- Rotating field source of a two-pole motor inside a vacuum pump; 500 a year.
- Torque: 0.42 Nm. Speed: 27,000 rpm. Temperature: up to 120 °C.
- It sits on a steel shaft, 31.98 mm across, and is bonded to it.
- Spacers close both ends, 30 mm apart; the motor's iron core covers the same 30 mm.
- A thin titanium sleeve of 41.00 mm bore is shrunk over the outside, to keep the magnet from cracking. It can take 0.1 mm of interference on the diameter.
- Purge gas surrounds it, with traces of chlorine compounds if the purge stops.

Samarium-cobalt keeps its field at 120 °C and resists corrosion better than neodymium magnets. It is pressed, sintered and then ground, because sintering alone cannot hold these fits. One plain ring magnetised across its diameter gives the two poles, with no segments to place.

The material is brittle. Spinning alone would pull the bore with about 26 MPa, close to what it bears in tension. I therefore grind the outside to 41.09 mm, 0.09 mm over the sleeve's bore. That squeeze puts roughly 70 MPa of compression at the bore, and the magnet never goes into tension.

The bore is ground to 32.01 mm, 0.03 mm over the shaft. The sleeve's squeeze closes it by about 0.019 mm (70 MPa over 120 GPa, times 32 mm), which leaves about 0.005 mm all round for the adhesive. That is enough for a thin retaining adhesive. Torque asks little of it: 0.42 Nm over the bore's area is about 0.01 MPa. The length fills the 30 mm, and the edges have 0.3 mm chamfers against chipping.

The model, in FreeCAD:

```python
"""Motor magnet."""

import FreeCAD as App
import Part
from FreeCAD import Vector

MAGNET_SHRINK = 0.09
MOTOR_H = 30
SHAFT_R = 16
MAGNET_R = 20.5


def section(points):
    """Half section about z. A point is (r, z)."""
    corners = [Vector(r, 0, z) for r, z in points]
    return Part.Face(Part.makePolygon(corners + corners[:1]))


def turned(profile):
    return section(profile).revolve(Vector(0, 0, 0), Vector(0, 0, 1), 360)


def ring(inner, outer, height, edge=0.5):
    return [
        (inner + edge, 0), (outer - edge, 0),
        (outer, edge), (outer, height - edge),
        (outer - edge, height), (inner + edge, height),
        (inner, height - edge), (inner, edge),
    ]


MAGNET = ring(SHAFT_R + 0.005, MAGNET_R + MAGNET_SHRINK / 2, MOTOR_H, 0.3)

result = turned(MAGNET)
Part.show(result)
```
